A black adjusting knob on a lawn mower needs a mark that shows the set height, and something to hide the screw in its middle. The knob's top has a pocket for it, 12 mm wide, 30 mm long and 2 mm deep with 1.5 mm corners, which runs from 22 mm ahead of the knob's axis to 8 mm behind. The screw's head is 5.5 mm across and ends just below the pocket's floor. A clear lid closes over the knob, 2.5 mm above its top at the nearest point. Sun reaches the piece through it, and each sales label wants its own colour. It carries no load but a finger, and must come off if the knob is ever removed. 30,000 a year are needed.

Colour is the reason for a separate piece: a small ASA moulding can change with the label while the knob stays black, and ASA does not fade quickly in the sun.

The tile is 11.7 x 28.8 x 2 mm, so it fills the pocket flush, with 0.15 mm free at each side and 0.6 mm at each end. It covers the screw and is held by adhesive on its flat underside, so it needs no clips and can be prised out.

A raised triangle, 10 mm long and 8 mm wide at its base, points away from the axis. It stands 0.5 mm high, enough to see and feel, and leaves at least 2 mm under the lid. At 2 mm height the sides need no draft, and the mould is two plain halves that part at the underside.

The model, in FreeCAD:

```python
"""Knob pointer. A self-adhesive cap over the knob's screw.

The origin is the middle of its underside, 7 mm ahead of the knob's axis; -Y points ahead.
"""

import FreeCAD as App
import Part
from FreeCAD import Vector

POINTER = (12, 30, 2)

w, d, h = POINTER[0] - 0.3, POINTER[1] - 1.2, POINTER[2]
pointer = Part.makeBox(w, d, h, Vector(-w / 2, -d / 2, 0))
pointer = pointer.makeFillet(1.5, [e for e in pointer.Edges if e.BoundBox.ZLength > h / 2])

corners = [Vector(0, -13, h), Vector(4, -3, h), Vector(-4, -3, h)]
arrow = Part.Face(Part.makePolygon(corners + corners[:1])).extrude(Vector(0, 0, 0.5))

result = pointer.fuse(arrow).removeSplitter()
Part.show(result)
```
